- Half-height layer in the roof of a building-block car. It serves as a spacer under the roof beams, as a rack on top of them and as a ledge for lamps.
- Datum: first hole; further holes at 8 and 16 mm in line.
- Fastened by friction pins that pass through or snap into its face, by short pins whose 4.97 mm stub is pressed in, and by lamp pegs about 5 mm thick and 2.8 mm long.
- Pin holes are 4.9 mm, with mouths 6.2 × 0.8 mm for a collar, or for a bead 5.5 mm across its two halves.
- 4 mm of height between layers; two ledges lie side by side at 8 mm.
- Load: a child's fingers, and 13 N from a pin being pulled.
- 240,000 a year.

Any of the three holes may get a pin, a stub or a lamp, from above or below. So all three are plain pin holes with counterbores at both faces. In a 3.8 mm beam that leaves 2.2 mm of 4.9 mm bore, which the stub grips with 0.07 mm of interference.

The width of 7.4 mm leaves a 0.6 mm gap between neighbouring ledges. I give the ends nearly square corners, 1 mm in radius, so a pair of ledges reads as one flat surface.

A pin pulled at 13 N bears on the edge of the bore with the two halves of its bead: 13 N on about 2.7 mm², or 5 MPa. ABS takes that without trouble. Between the holes the beam is solid and 3.8 mm thick, beside the bores its walls are 1.25 mm, so it cools unevenly and may sink slightly between the holes. No fit depends on those spots, so it has no pockets. The tool parts at mid-height, through the waist of the holes, with the gate on one end.

The part in CadQuery (millimetres):

```python
"""Thin beam."""

import math
import cadquery as cq

PITCH = 8
BEAM_W, THIN_T = 7.4, 3.8
HOLE, CBORE, CBORE_H = 4.9, 6.2, 0.8
CORNER = 1.0
DRAFT = 0.6
SLOPE = math.tan(math.radians(DRAFT))


def pin_hole(half):
    """Pin hole along z, counterbored at both ends and narrowest in the middle."""
    z = half - CBORE_H
    side = [(HOLE / 2 + SLOPE * z, z), (CBORE / 2 - 0.05, z), (CBORE / 2, half + 0.1), (0, half + 0.1)]
    return (
        cq.Workplane("XZ")
        .polyline([(r, -h) for r, h in side[::-1]] + [(HOLE / 2, 0)] + side)
        .close()
        .revolve(360, (0, 0, 0), (0, 1, 0))
    )


count = 3
thick = THIN_T

length = (count - 1) * PITCH + BEAM_W
plan = cq.Sketch().rect(length, BEAM_W).vertices().fillet(CORNER).reset()

result = (
    cq.Workplane("XY", origin=((length - BEAM_W) / 2, 0, 0))
    .placeSketch(plan)
    .extrude(thick / 2, taper=DRAFT)
    .mirror("XY", union=True)
)
for i in range(count):
    result = result.cut(pin_hole(thick / 2).translate((i * PITCH, 0, 0)))
```
